An energy chain feeds a carriage that slides under a cell's roof. Something must carry the chain's moving end out to the side. Measure from the centre of the carriage's top plate: x across the travel, y along it, z up from its face.

- Plate threads: M6 at (−122, 25) and (−122, 95). The plate ends at x = −133.
- The chain's end piece is 160 mm wide, centred on x = −406. Its top is at z = 32, with M6 threads at x −456 and −356, y = 95.
- A fixed plate covers everything from x = −160 inward at z = 30, and its screw heads hang to z = 22. Beyond it the ceiling is at z = 42.
- Guide blocks reach out to x = −100.
- The chain hangs with up to 25 N and moves at 0.75 m/s.
- 30 pieces a year, for indoor use.

The chain sits higher than the underside of the fixed plate, so the bracket must stay low until it is past that plate's edge. A Z in 3 mm S235 does this with two folds. The foot lies on the carriage plate, the step rises just outside x = −190, and the shelf runs out to x = −486 with its underside at z = 32. Its top at 35 leaves room for button heads under the ceiling.

It is 100 mm wide. At the foot's screws the load bends it with 25 × 284 = 7,100 N mm. The bracket's own 0.95 kg adds about 1,600, which makes 8,700 N mm. Less the two holes, the section modulus there is 87 × 3² / 6 = 130 mm³, which gives 67 MPa. The middle of the chain's end sags about 5 mm, which a hanging chain tolerates.

Laser cutting and folding need no tool of their own. Ø6.6 holes take the M6 screws, and powder coating protects the steel.

The part in CadQuery (millimetres):

```python
"""Chain bracket. The origin is the centre of the carriage plate's top face."""

import cadquery as cq

CLEAR = {2.5: 2.9, 3: 3.4, 4: 4.5, 5: 5.5, 6: 6.6, 8: 9, 10: 11, 12: 13.5}  # ISO 273
LENGTH = 1600
CEILING = 2310
AXIS_X = LENGTH / 2
AXIS_PLATE = dict(thick=27, pocket=20, grout=5)
GUIDE = dict(stack=30)  # size 20 profile rail
TROUGH = dict(x=(298, 490))
CHAIN = dict(wide=160, moving_y=110, end=6)
POCKET_TOP = CEILING + AXIS_PLATE["pocket"]
GUIDE_Z = POCKET_TOP - AXIS_PLATE["grout"] - AXIS_PLATE["thick"]
SLIDE_Z = GUIDE_Z - GUIDE["stack"]

CHAIN_SCREWS = (-50, 50)
CHAIN_TOP = CEILING - 10 - CHAIN["end"]
CHAIN_X = sum(TROUGH["x"]) / 2
BRACKET_SCREWS = [(-122, 25), (-122, 95)]

t, rise, y0, y1 = 3, CHAIN_TOP + CHAIN["end"] - SLIDE_Z, CHAIN["moving_y"] - 100, CHAIN["moving_y"]
foot, far = -190, CHAIN_X - AXIS_X - CHAIN["wide"] / 2

# The bent sheet, seen from the side
bracket = (
    cq.Workplane("XZ", origin=(0, y0, 0))
    .moveTo(-108, 0)
    .lineTo(foot, 0)
    .tangentArcPoint((foot - 2 * t, 2 * t), relative=False)
    .lineTo(foot - 2 * t, rise - t)
    .tangentArcPoint((foot - 3 * t, rise), relative=False)
    .lineTo(far, rise)
    .lineTo(far, rise + t)
    .lineTo(foot - 3 * t, rise + t)
    .tangentArcPoint((foot - t, rise - t), relative=False)
    .lineTo(foot - t, 2 * t)
    .tangentArcPoint((foot, t), relative=False)
    .lineTo(-108, t)
    .close()
    .extrude(-(y1 - y0))
    .edges("|Z and >X")
    .fillet(4)
)

# Screw holes in the foot and under the chain
bracket = (
    bracket.copyWorkplane(cq.Workplane("XY", origin=(0, 0, rise + t)))
    .pushPoints(BRACKET_SCREWS + [(CHAIN_X - AXIS_X + x, y1 - 15) for x in CHAIN_SCREWS])
    .hole(CLEAR[6])
)

result = bracket
```
